- Make the case for the battery of a wearable leg exoskeleton; it sits on the right hip.
- Datum: centre of the front end; distances run rearward, heights from mid-height.
- Pack: 38 × 152 × 39 mm, 0.4 kg, pushed in from the front. With insulation and padding it fills 41 × 41 mm. It starts at 10.5 mm.
- Behind it comes an 8 mm thick plug carrier, held from the outer side by two 3 mm screws at 166.5 mm, heights 0 and 13.
- Main switch on top: snap-in rocker, cut-out 28.7 × 22.2 mm, long side fore and aft.
- Leads leave towards the wearer through a 12 mm grommet hole at 194 mm, height −13.
- Hip bracket on the wearer's side: M5 threads at 36 and 64 mm, height 0. The screws' heads are 9 mm across and 1.5 mm high. On that side the pack's padding is two strips, 2 mm thick as fitted and 14 mm apart; the heads lie between them.
- Push-in end plugs reach 10 mm into both ends.
- Dry, indoors; five a year.

Everything inside shares one 41 × 41 mm section, so a sawn length of 45 × 45 × 2 box section does the job. A folded box would need a seam, and a printed one thicker walls round the switch. The material is 6063-T6, as this section is sold.

The contents set the length. Front plug, pack and carrier end at 170.5 mm. The switch's window, centred at 187 mm, runs from 172.7 to 201.3 mm, and the rear plug starts at 204 mm. That makes 214 mm.

The two mounting screws sit on the inner wall with their heads inside, where no key could reach them from the open end. Opposite each 5.5 mm hole the outer wall therefore has a 10 mm hole, which lets the 9 mm head and its key through.

The switch's window is milled and the side holes are drilled in a jig. The empty tube weighs 344 mm² × 214 mm × 2.7 / 10⁶ = 0.2 kg.

The model, in CadQuery:

```python
"""Battery tube."""

import cadquery as cq

CLEAR = {3: 3.4, 4: 4.5, 5: 5.5, 6: 6.6, 8: 9}  # ISO 273, medium
TUBE_W, TUBE_H, TUBE_WALL, TUBE_L = 45, 45, 2, 214  # the smallest box that takes pack, dock and switch
TUBE_CORNER = 2.5
TUBE_SCREWS = (36, 64)
TUBE_ACCESS = 10
TUBE_PLUG_DEEP = 10
ROCKER_Y, ROCKER_CUT, ROCKER_CORNER = 187, (22.2, 28.7), 0.75  # cut-out of a 31 x 25 rocker switch
GROMMET_AT = (194, -13)
GROMMET_HOLE = 12
PACK_CELLS, PACK_END = 132, 20
PACK, PACK_Y = (38, PACK_CELLS + PACK_END, 39), TUBE_PLUG_DEEP + 0.5  # the front plug keeps it in
DOCK_T = 8
DOCK_SCREWS_Z = (0, 13)

TUBE_INNER = cq.Workplane(cq.Plane(origin=(TUBE_W / 2, 0, 0), xDir=(0, 1, 0), normal=(1, 0, 0)))
TUBE_OUTER = cq.Workplane(cq.Plane(origin=(-TUBE_W / 2, 0, 0), xDir=(0, 1, 0), normal=(-1, 0, 0)))
TUBE_SCREW_HOLES = [(y, 0) for y in TUBE_SCREWS]
DOCK_Y = PACK_Y + PACK[1]
DOCK_SEATS = [(DOCK_Y + DOCK_T / 2, -z) for z in DOCK_SCREWS_Z]

bore = (
    cq.Workplane("XZ")
    .rect(TUBE_W - 2 * TUBE_WALL, TUBE_H - 2 * TUBE_WALL)
    .extrude(-TUBE_L)
    .edges("|Y")
    .fillet(TUBE_CORNER - TUBE_WALL)
)
rocker = (
    cq.Workplane("XY", origin=(0, ROCKER_Y, TUBE_H / 2))
    .rect(*ROCKER_CUT)
    .extrude(-TUBE_WALL)
    .edges("|Z")
    .fillet(ROCKER_CORNER)
)

tube = (
    cq.Workplane("XZ")
    .rect(TUBE_W, TUBE_H)
    .extrude(-TUBE_L)
    .edges("|Y")
    .fillet(TUBE_CORNER)
    .cut(bore)
    .cut(rocker)
)
tube = (
    tube.copyWorkplane(TUBE_INNER)
    .pushPoints(TUBE_SCREW_HOLES)
    .circle(CLEAR[5] / 2)
    .cutBlind(-TUBE_WALL)
)
# the screws and their key go in here
tube = (
    tube.copyWorkplane(TUBE_OUTER)
    .pushPoints(TUBE_SCREW_HOLES)
    .circle(TUBE_ACCESS / 2)
    .cutBlind(-TUBE_WALL)
)
tube = (
    tube.copyWorkplane(TUBE_INNER)
    .pushPoints([GROMMET_AT])
    .circle(GROMMET_HOLE / 2)
    .cutBlind(-TUBE_WALL)
)
tube = (
    tube.copyWorkplane(TUBE_OUTER)
    .pushPoints(DOCK_SEATS)
    .circle(CLEAR[3] / 2)
    .cutBlind(-TUBE_WALL)
)

result = tube
```
